An aluminium neck with electronics on top is screwed to a hot steel boss. Your part goes between them and keeps the heat back: it may pass at most 0.15 W/K. Datum is the boss's flat top, 52 mm across, from which a 30 mm nose rises in the middle. The neck's web, with a 31.4 mm hole, rests on your part, and the neck's 54.8 mm bore surrounds it. The neck must not touch the boss, and has nothing but this part to centre it on the nose. Three M5 screws pass through on a 42 mm circle; their length allows up to 5 mm of thickness. They clamp with 12 kN in all, and a push on the electronics adds 50 Nm of tilt. The boss reaches 160 °C. 3,000 a year are needed.

It has to insulate, bear load and stay flat at 160 °C. PPS with 40% glass does all three, and it moulds in one shot.

I make it a plain ring, 4 mm thick. Some 1,300 mm² is in contact, so at 0.3 W/mK it passes 0.3 x 0.0013 / 0.004 = 0.10 W/K. The clamp load presses it with about 9 MPa and the tilt adds 4 to 5, which is low for this material.

The bore is 30.2 mm at its narrowest and the rim 54.6 mm, so the ring sits within 0.1 mm a side on the nose and in the neck, and centres one on the other. The bore widens downward, which also frees it from the mould. The screw holes are a little over 5.5 mm. The gate is on a flat in the rim, 1 mm clear of the neck's bore, so its stub cannot push the neck off centre.

The part in CadQuery (millimetres):

```python
"""Insulator. Keeps the heat of the boss from the electronics, and centres the neck on the nose."""

from math import radians, tan
import cadquery as cq

SLOPE = tan(radians(1.2))  # draft of the screw holes and the gate flat
NOSE_R = 15
NECK_SCREWS = cq.Workplane("XY").polarArray(21, 0, 360, 3)
NECK_HOLE = 5.5
SKIRT_R = 27.4
INSULATOR_T = 4
GATE_FLAT = SKIRT_R - 1  # a flat on the insulator's rim keeps the vestige of its gate off the neck

inner, outer = NOSE_R + 0.1, SKIRT_R - 0.1
insulator = (
    cq.Workplane("XZ")
    .polyline([(inner + 0.6, 0), (outer, 0), (outer - 0.05, INSULATOR_T), (inner, INSULATOR_T)])
    .close()
    .revolve(360, (0, 0, 0), (0, 1, 0))
    .faces(">Z")
    .edges(cq.selectors.RadiusNthSelector(-1))
    .fillet(0.8)
)

hole_r = NECK_HOLE / 2 + 0.1
screw_hole = cq.Solid.makeCone(hole_r - SLOPE * INSULATOR_T, hole_r, INSULATOR_T)
insulator = insulator.cut(NECK_SCREWS.eachpoint(lambda loc: screw_hole.moved(loc)))

gate = (
    cq.Workplane("XZ")
    .polyline([
        (-GATE_FLAT, 0),
        (-GATE_FLAT + SLOPE * INSULATOR_T, INSULATOR_T),
        (-SKIRT_R - 1, INSULATOR_T),
        (-SKIRT_R - 1, 0),
    ])
    .close()
    .extrude(SKIRT_R, both=True)
)

result = insulator.cut(gate)
```
